To keep a jib crane's boom where it is left, two of these rub on its upright steel spindle, 118 mm across at that height. Each slides in a radial bore of 21 that opens 75 from the spindle's axis. A die spring, 20 outside, 10.2 inside and 30.5 long as fitted, presses it inward with 970 N from a set screw whose end is at 141. Each must hold about 17 N m when dry, take the wear instead of the spindle, and be changed from outside through its bore. The need is 300 a year.

Dry phenolic laminate on steel gives a friction of about 0.3, so one plug holds 970 × 0.3 × 0.059 = 17 N m. It is far softer than the spindle and takes the wear.

The spring's inner end lies at 141 − 30.5 = 110.5 from the axis, so the body is 51.5 long down to the spindle. At 20.7 across it has 0.15 of play a side. The face is milled hollow to a radius of 59 and bears over its whole width, at 970 / 336 = 2.9 MPa; a flat face would start on a line.

A hollow face must also go in the right way round. A pilot, 9.8 across and 20 long, centres the spring, and a 2 mm slot across its end lies along the spindle. A screwdriver in that slot keeps the plug upright on its way in. The rest is plain turning from rod.

The model, in FreeCAD:

```python
"""Main brake plug. The origin is the spring's seat, 110.5 from the spindle's axis; Z points outward along the bore, X along the spindle."""

import FreeCAD as App
import Part
from FreeCAD import Vector

EDGE_BREAK = 0.5
MAIN_WAIST = 118
MAIN_BOSS_PAD = 106.5
PLUG_D = 20.7
PLUG_IN_BOSS = 4
PILOT_D = 9.8
PILOT_L = 20
PILOT_SLOT = 2  # along the hollow face: a screwdriver holds it upright as the plug goes in
plug_l = MAIN_BOSS_PAD + PLUG_IN_BOSS - MAIN_WAIST / 2

body_l = plug_l + PLUG_D / 2
plug = Part.makeCylinder(PLUG_D / 2, body_l, Vector(0, 0, -body_l))

pilot = Part.makeCylinder(PILOT_D / 2, PILOT_L)
top_edge = [e for e in pilot.Edges if abs(e.CenterOfMass.z - PILOT_L) < 1e-6]
pilot = pilot.makeChamfer(EDGE_BREAK, top_edge)
plug = plug.fuse(pilot).removeSplitter()

slot = Part.makeBox(PLUG_D, PILOT_SLOT, PILOT_SLOT,
                    Vector(-PLUG_D / 2, -PILOT_SLOT / 2, PILOT_L - PILOT_SLOT))

hollow = Part.makeCylinder(MAIN_WAIST / 2, 2 * PLUG_D, Vector(0, 0, -PLUG_D))
hollow = hollow.rotated(Vector(0, 0, 0), Vector(0, 1, 0), 90)
hollow = hollow.translated(Vector(0, 0, -plug_l - MAIN_WAIST / 2))

result = plug.cut(slot).cut(hollow)
Part.show(result)
```
